- Job: the fixed half of a hand-operated coupling between a drone's body and a removable rotor arm.
- Datum: joint face at z = 0, z outward along the arm, x up.
- Body stub: 43.5 mm bore, end face at z = -5, bore 50 mm deep. Four radial M2.5 screws at z = -26, at 45° to x.
- Arm spigot: 38.94 mm diameter, entering 17.5 mm, with a 1 mm O-ring at z = -3.5. Its flange meets the joint face.
- Collar: M52 x 1 internal thread, from z = -4.7 to 0.2.
- Body rib: a 2 mm upright plate on the axis, ending at z = -24.1 in two prongs, 24 mm apart, that pass above and below the connector.
- Electrical carrier: a 34.8 x 2 mm disc with its outer face at z = -19.5. Its connector reaches z = -32 and is 25 mm wide. A 2 mm pin at z = -20, on the underside, clocks the disc.
- A 2 mm key pin at z = -8, on top, clocks the arm.
- Load: 35 N upward, 310 mm beyond the joint. Rain outside.
- Quantity: 360 a year.

The spigot's fit, the joint face and the thread must share one axis, so I turn the socket from 6061-T6 tube and cut all three in one set-up. The bore is 39 mm, which leaves 0.06 mm of play. It is 18 mm deep, so the spigot stops on the joint face with 0.5 mm left behind its nose.

The outside is 43.3 mm, for a 0.1 mm glue line in the stub, and a 5 mm flange carries the M52 thread. Just behind the flange the moment is 11 N·m. The ring there has a section modulus of about 2,700 mm³, so it sees about 4 MPa.

A 33 mm lip supports the electrical disc in its 35 mm seat, and the bore opens to 36 mm behind it for the connector. Slots 2.2 mm wide and 12 mm deep take the rib, which also sets the key upright. Four M2.5 holes are tapped for the stub screws, and two 2 mm holes take the pins.

The model, in CadQuery:

```python
"""Socket."""

import cadquery as cq

GLUE = 0.1
LAMINATE = 2  # thickness of the electrical disc, and of the lip behind it
STUB_END = 285
STUB_BORE = 43.5
ARM_RIB_T = 2
RIB_SLOT = ARM_RIB_T + 2 * GLUE  # the rib, with a glue line on each side
JOINT_R = 290
THREAD_D = 52
SOCKET_L, SOCKET_FLANGE, SOCKET_BORE, SOCKET_SLOT = 36, JOINT_R - STUB_END, 36, 12
SOCKET_D = STUB_BORE - 2 * GLUE
NOSE_D = 39
NOSE_L = 17.5
NOSE_GAP = 0.5
KEY_Z = -8
KEY_D = 2
KEY_L = 6
CARRIER_SEAT = 35
CARRIER_LIP = 33
SOCKET_CARRIER_Z = -19.5
SOCKET_PIN_Z = SOCKET_CARRIER_Z - 0.5
COUPLING_SCREW_ANGLES = (45, 135, 225, 315)
STUB_SCREW_Z = -26
LEAD_IN = 0.5


def radial(radius, angle, z):
    """A place on a cylinder about Z, with z pointing out of it."""
    return (
        cq.Workplane("XY")
        .transformed(rotate=(0, 0, angle))
        .transformed(offset=(radius, 0, z), rotate=(0, 90, 0))
    )


KEY_HOLE = radial(SOCKET_D / 2, 0, KEY_Z)
SOCKET_PIN_HOLE = radial(SOCKET_D / 2, 180, SOCKET_PIN_Z)

shoulder, lip = -NOSE_L - NOSE_GAP, SOCKET_CARRIER_Z - LAMINATE
profile = [
    (SOCKET_BORE / 2, -SOCKET_L),
    (SOCKET_D / 2 - LEAD_IN, -SOCKET_L),
    (SOCKET_D / 2, -SOCKET_L + LEAD_IN),
    (SOCKET_D / 2, -SOCKET_FLANGE),
    (THREAD_D / 2, -SOCKET_FLANGE),
    (THREAD_D / 2, -LEAD_IN),
    (THREAD_D / 2 - LEAD_IN, 0),
    (NOSE_D / 2 + LEAD_IN, 0),
    (NOSE_D / 2, -LEAD_IN),
    (NOSE_D / 2, shoulder),
    (CARRIER_SEAT / 2, shoulder),
    (CARRIER_SEAT / 2, lip),
    (CARRIER_LIP / 2, lip),
    (CARRIER_LIP / 2, lip - LAMINATE),
    (SOCKET_BORE / 2, lip - LAMINATE),
]
socket = cq.Workplane("XZ").polyline(profile).close().revolve(360, (0, 0, 0), (0, 1, 0))

# the arm rib sets the key upright
socket = socket.cut(
    cq.Workplane("XY", origin=(0, 0, -SOCKET_L))
    .box(THREAD_D, RIB_SLOT, SOCKET_SLOT, centered=(True, True, False))
)
for angle in COUPLING_SCREW_ANGLES:
    socket = socket.cut(
        radial(SOCKET_D / 2, angle, STUB_SCREW_Z).circle(2.5 / 2).extrude(10 / 2, both=True)
    )
for hole in (KEY_HOLE, SOCKET_PIN_HOLE):
    socket = socket.cut(hole.circle(KEY_D / 2).extrude(KEY_L, both=True))

result = socket
```
